The case of a gas flow controller is a housing and a side cover. Design the housing. Datum: the centre of the steel block's underside; x right, y along the flow, z up.

- It stands on a steel block 25.8 × 64 mm, top at z = 29. M2.5 threads in the block's sides are at y = 0, z = 25, in notches 9 mm wide and 1.5 mm deep, which start at z = 20 and are open at the top.
- Inside: a sensor 22 × 29 mm at y = -8.5, up to z = 60, its pins to 66; a valve 20 mm in diameter at y = 18, up to z = 113.3, its base 24.4 mm wide.
- Circuit board, back face at x = 8.35, M2 screws at y = -24.5 and 5.5, z = 60 and 108.
- D connector under the roof at x = 0.5, y = -9.5, posts 25 mm apart, flange at z = 124.5.
- The cover closes everything left of x = 7.8 above z = 46.7, except for a notch in its top over the connector, 34.6 mm long and reaching left to x = -5.95. Its M2.5 screws are at (y, z) = (-26, 52) and (26, 118), in tubes that end at x = 0.
- Overall width 31 mm at most.
- 50 N sideways at the top. 4,000 a year.

Bosses, connector bracket and skirts all belong to one thin part, and 4,000 a year carries a die, so I cast it in zinc and paint it. The die opens sideways, with one slide from below. Outside faces have 0.5° of draft and most cores 1.5°.

Above z = 46.7 the side wall is 1.5 mm, the cover's side is open and the housing is only a shallow channel. Its end walls are therefore 3.5 mm. There, 50 N at the top gives 3,950 N mm on about 67 mm³, or 59 MPa, well under zinc's yield.

At 28 mm overall, the skirts beside the block are only 1 mm thick at the screws and 0.8 mm at the foot. The countersinks are 1.35 mm deep and would break through, so a pad inside each skirt reaches into the block's notch and brings it to 2.5 mm.

A roof on two cheeks reaches over the connector, whose posts clamp it from above. Board and cover screw into cast bosses.

The model, in CadQuery:

```python
"""Housing."""

import math

import cadquery as cq

BODY_L, BODY_W, BODY_H = 64, 25.8, 29  # the steel block
M2 = (2, 0.4)
M2_5 = (2.5, 0.45)
M2_5_CLEAR = 2.9
M2_5_HEAD = 5.6
SKIRT_SCREW_Z = 25
PAD_T = 1.5
PAD_W = 7
PAD_L = 8
CASE_W, CASE_H, CASE_TOP_R, CASE_EDGE_R = 28, 126, 4, 0.7
WALL, DRAFT, CORE_DRAFT, BOSS_R = 1.5, 0.5, 1.5, 0.5
SEAM_X = 7.8
SEAM_Z = 46.7
SKIRT_Z, SKIRT_PLAY = 1, 0.08
THROAT_W, THROAT_L, END_WALL = 25.4, 59.6, 3.5  # the thick end walls carry a push at the top
COVER_SCREWS, COVER_BOSS_D, COVER_SCREW_DEPTH = [(-26, 52), (26, 118)], 5, 6.8  # y and z
PLUG_X, PLUG_Y = 0.5, -9.5
BRACKET_L, BRACKET_H, BRACKET_PLAY, BRACKET_TAPER = 34.4, 6.8, 0.4, 0.05  # the housing's roof reaches over the plug on two cheeks
POST_Z = CASE_H - BRACKET_TAPER
PLUG_W = 12.5
PLUG_SHELL = (17.8, 9.2, 5.9)
POST_SPAN = 25
POST_CLEAR = 3.2
BOARD_T = 1.6
BOARD_Z = 87.5
BOARD_X = PLUG_X + PLUG_W / 2 + BOARD_T
BOARD_HOLES = [(-15, -27.5), (15, -27.5), (15, 20.5), (-15, 20.5)]
BOARD_SCREWS = [(PLUG_Y + y, BOARD_Z + z) for y, z in BOARD_HOLES]
BOARD_BOSS_D, BOARD_SCREW_DEPTH = 4.6, 3.8
SEAM_PLANE = cq.Plane(cq.Location((SEAM_X, 0, SEAM_Z), (0, -DRAFT, 0)))


def drafted(plane, origin, width, height, amount, taper):
    """A rectangular block that narrows away from its plane; a negative taper widens it."""
    change = 2 * abs(amount) * math.tan(math.radians(taper))
    return (
        cq.Workplane(plane, origin=origin)
        .rect(width, height)
        .workplane(offset=amount)
        .rect(width - change, height - change)
        .loft()
    )


def seam_side(amount):
    """The space above the seam, or below it with a negative amount."""
    return cq.Workplane(SEAM_PLANE).rect(4 * CASE_H, 4 * CASE_H).extrude(amount)


def tapped(thread, depth):
    """Thread and core hole with its drill point, from the origin along +z."""
    d, pitch = thread
    core = d - pitch
    end = depth + 2 * pitch
    return (
        cq.Workplane("XZ")
        .polyline([(0, 0), (d / 2, 0), (d / 2, depth), (core / 2, depth), (core / 2, end), (0, end + 0.3 * core)])
        .close()
        .revolve(360, (0, 0, 0), (0, 1, 0))
        .val()
    )


def case_form(inset=0):
    """Housing and cover as one solid, drafted both ways from the seam; with an inset, the room within."""
    length, height = BODY_L - 2 * inset, CASE_H - SKIRT_Z - inset
    parting = (SEAM_X, 0, SKIRT_Z + height / 2)
    form = drafted("YZ", parting, length, height, CASE_W / 2 - SEAM_X - inset, DRAFT).union(
        drafted("YZ", parting, length, height, -(CASE_W / 2 + SEAM_X - inset), DRAFT)
    )
    form = (
        form.faces("|X")
        .edges()
        .filter(lambda e: e.Center().z > CASE_H - 2 * CASE_TOP_R)
        .fillet(CASE_TOP_R - inset)
    )
    return (
        form.faces()
        .filter(lambda f: abs(f.normalAt().y) > 0.9)
        .edges()
        .filter(lambda e: e.Center().z > BODY_H and abs(e.Center().x - SEAM_X) > 0.1)
        .fillet(CASE_EDGE_R)
    )


def housing_throat():
    """The room for block, sensor and valve, which widens downward."""
    skirt_w = BODY_W + 2 * SKIRT_PLAY
    throat = (
        cq.Workplane("XY", origin=(0, 0, BODY_H))
        .placeSketch(cq.Sketch().rect(THROAT_W, THROAT_L).vertices().fillet(WALL))
        .extrude(SEAM_Z - BODY_H + 1, taper=CORE_DRAFT)
        .intersect(seam_side(-2 * CASE_H))
    )
    # between the skirts
    throat = throat.union(drafted("XY", (0, 0, BODY_H), skirt_w, BODY_L + 4, -2 * BODY_H, -DRAFT))
    for side in (-1, 1):
        pad = (side * skirt_w / 2, 0, BODY_H)
        throat = throat.cut(drafted("XY", pad, 2 * PAD_T, PAD_W, BODY_H, -DRAFT))
        throat = throat.cut(drafted("XY", pad, 2 * PAD_T, PAD_W, -PAD_L, DRAFT))
    return throat


def plug_bracket():
    """Roof and cheeks round the plug's flange, which slides in from the cover's side."""
    shell_l, shell_w, shell_h = PLUG_SHELL
    front = CASE_W / 2 - SEAM_X - WALL / 2  # reach from the seam, both ways
    back = SEAM_X - PLUG_X + PLUG_W / 2
    front_draft = front * math.tan(math.radians(DRAFT))
    back_draft = back * math.tan(math.radians(DRAFT))
    block = drafted(
        "YZ",
        (SEAM_X + front, PLUG_Y, CASE_H),
        BRACKET_L + 2 * front_draft,
        2 * BRACKET_H + 2 * front_draft,
        -(front + back),
        DRAFT,
    )
    channel = (
        cq.Workplane("YZ", origin=(SEAM_X - back, PLUG_Y, CASE_H - BRACKET_H))
        .placeSketch(
            cq.Sketch()
            .rect(BRACKET_L - 2 * WALL + 2 * back_draft, 2 * (BRACKET_H - WALL) + 2 * back_draft)
            .vertices()
            .fillet(BOSS_R + back_draft)
        )
        .extrude(front + back, taper=DRAFT)
    )
    opening = drafted(
        "YZ",
        (PLUG_X + shell_w / 2 + BRACKET_PLAY, PLUG_Y, CASE_H),
        shell_l + 2 * BRACKET_PLAY,
        shell_h,
        -PLUG_W,
        -CORE_DRAFT,
    )
    return block.cut(channel).intersect(case_form()).cut(opening)


def housing_casting():
    floor = CASE_W / 2 - WALL
    opening = case_form(WALL).intersect(
        drafted("YZ", (SEAM_X, 0, 0), BODY_L - 2 * END_WALL, 2 * CASE_H, CASE_W / 2, CORE_DRAFT)
    )
    opening = (
        opening.faces()
        .filter(lambda f: abs(f.normalAt().y) > 0.9)
        .edges()
        .filter(lambda e: e.Center().x > SEAM_X + 0.1)
        .fillet(BOSS_R)
    )
    cover_side = (
        cq.Workplane("XY")
        .box(CASE_W, 2 * BODY_L, 2 * CASE_H, centered=(True, True, False))
        .translate((SEAM_X - CASE_W / 2, 0, 0))
    )
    opening = opening.union(cover_side).intersect(seam_side(2 * CASE_H))

    casting = case_form().cut(opening).cut(housing_throat())
    bosses = [(COVER_BOSS_D, 0, y, z) for y, z in COVER_SCREWS]
    bosses += [(BOARD_BOSS_D, BOARD_X, y, z) for y, z in BOARD_SCREWS]
    for d, x, y, z in bosses:
        height = floor - x
        root_r = d / 2 + height * math.tan(math.radians(CORE_DRAFT))
        boss = cq.Solid.makeCone(d / 2, root_r, height, cq.Vector(x, y, z), cq.Vector(1, 0, 0))
        casting = casting.union(cq.Workplane(obj=boss))
    inner = casting.faces("|X").faces(">X[-2]").val()
    roots = [edge for root in inner.innerWires() for edge in root.Edges()]
    casting = casting.newObject(roots).fillet(BOSS_R)
    return casting.union(plug_bracket())


cover_thread = tapped(M2_5, COVER_SCREW_DEPTH)
board_thread = tapped(M2, BOARD_SCREW_DEPTH)

housing = (
    housing_casting()
    .cut(
        cq.Workplane("YZ")
        .pushPoints(COVER_SCREWS)
        .eachpoint(lambda loc: cover_thread.moved(loc), True)
    )
    .cut(
        cq.Workplane("YZ", origin=(BOARD_X, 0, 0))
        .pushPoints(BOARD_SCREWS)
        .eachpoint(lambda loc: board_thread.moved(loc), True)
    )
)
for plane, side in (("ZY", -1), ("YZ", 1)):
    housing = housing.copyWorkplane(
        cq.Workplane(plane, origin=(side * CASE_W / 2, 0, SKIRT_SCREW_Z))
    ).cskHole(M2_5_CLEAR, M2_5_HEAD, 90, 2 * PAD_T)
housing = (
    housing.copyWorkplane(cq.Workplane("XY", origin=(PLUG_X, PLUG_Y, POST_Z + WALL)))
    .pushPoints([(0, -POST_SPAN / 2), (0, POST_SPAN / 2)])
    .hole(POST_CLEAR, 3 * WALL)
)

result = housing
```
